- This is the active layer of a negative plate in a sealed 12 V lead-acid starter battery. An inner plate must deliver 1 Ah at the ten-hour rate.
- Datum: middle of the carrying grid's lower edge, on its mid-plane.
- Grid: 58 mm wide, 52 high, 0.6 thick, corners R1.5. It has 6 x 6 windows of 8.33 x 7.17 mm between 1 mm wires.
- A 7 mm tab rises from the top edge, centred 7 mm to one side. It must stay bare for a cast joint.
- Four such plates, three flat positives 1.8 mm thick and six layers of mat, each 1 mm when free, stand between ribs 14.0 mm apart at the datum and 14.9 mm apart 52 mm higher.
- Every mat must be squeezed by 20 to 25% over the full height.
- Surroundings: sulphuric acid, engine vibration.
- 7.2 million a year. The chosen shop stocks no lead or lead compounds.

The ribs open by 0.9 mm toward the top, yet the mats need the same squeeze everywhere, so this layer has to take up the difference.

- **Taper:** the plate is 1.0 mm thick at the foot and 1.23 mm at the top, with 0.125° on each face. Each mat then gets (14.0 - 4 x 1.0 - 3 x 1.8) / 6 = 0.77 mm, a squeeze of 23%, and the same at the top. Parallel 1.0 mm plates would leave only 8% there.
- **Cover:** paste lies 0.2 mm over the wires at the foot and 0.31 mm at the top. It is keyed through the windows, ends flush with the grid's edges and leaves the tab bare.
- **Making:** it is spread through the grid on a slightly sloped bed, struck level and cured.
- **Material:** a live plate needs lead-oxide paste. The shop has none, so I order mineral cast, which proves shape and fit but stores no charge.

The part in build123d (millimetres):

```python
"""Negative paste."""

from functools import cache
from build123d import *

WALL = 2
DEEP_DRAFT = 0.5
NEGATIVES = 4
PLATE_W, PLATE_H, PLATE_R = 58, 52, 1.5
NEG_T = 1
NEG_GRID_T = 0.6
NEG_TAPER = DEEP_DRAFT / NEGATIVES  # degrees on each face; 0.23 more paste at the top, both faces together, takes up the ribs' slope
COLUMNS, ROWS, WIRE, FRAME, TOP_BAR, WINDOW_R = 6, 6, 1, 1.5, 2.5, 0.5
WINDOW_W = (PLATE_W - 2 * FRAME + WIRE) / COLUMNS - WIRE
WINDOW_H = (PLATE_H - FRAME - TOP_BAR + WIRE) / ROWS - WIRE
WINDOWS = {(i, j): ((i - (COLUMNS - 1) / 2) * (WINDOW_W + WIRE), FRAME + WINDOW_H / 2 + j * (WINDOW_H + WIRE))
           for i in range(COLUMNS) for j in range(ROWS)}
TAB_W, TAB_TOP, ROW_Y = 7, 60, 7  # TAB_TOP counts from 2 below the grid's foot; ROW_Y is the tab's shift to one side
NEG_Z = WALL


@cache
def grid(thickness, foot_z):
    with BuildPart() as part:
        with BuildSketch() as outline:
            RectangleRounded(PLATE_W, PLATE_H, PLATE_R, align=(Align.CENTER, Align.MIN))
            with Locations((ROW_Y, PLATE_H)):
                Rectangle(TAB_W, 2 * (TAB_TOP - foot_z - PLATE_H))
            fillet(outline.vertices().filter_by_position(Axis.X, ROW_Y - TAB_W, ROW_Y + TAB_W), WINDOW_R)
            with Locations(*WINDOWS.values()):
                RectangleRounded(WINDOW_W, WINDOW_H, WINDOW_R, mode=Mode.SUBTRACT)
        extrude(amount=thickness / 2, both=True)
    return part.part


def make_negative_grid():
    return grid(NEG_GRID_T, NEG_Z)


thickness = NEG_T
taper = NEG_TAPER
its_grid = make_negative_grid()

with BuildPart() as part:
    with BuildSketch():
        RectangleRounded(PLATE_W, PLATE_H, PLATE_R, align=(Align.CENTER, Align.MIN))
    extrude(amount=thickness, both=True)
    for side, keep in ((1, Keep.BOTTOM), (-1, Keep.TOP)):
        split(bisect_by=Plane.XY.offset(side * thickness / 2).rotated((side * taper, 0, 0)), keep=keep)
    add(its_grid, mode=Mode.SUBTRACT)

result = part.part
```
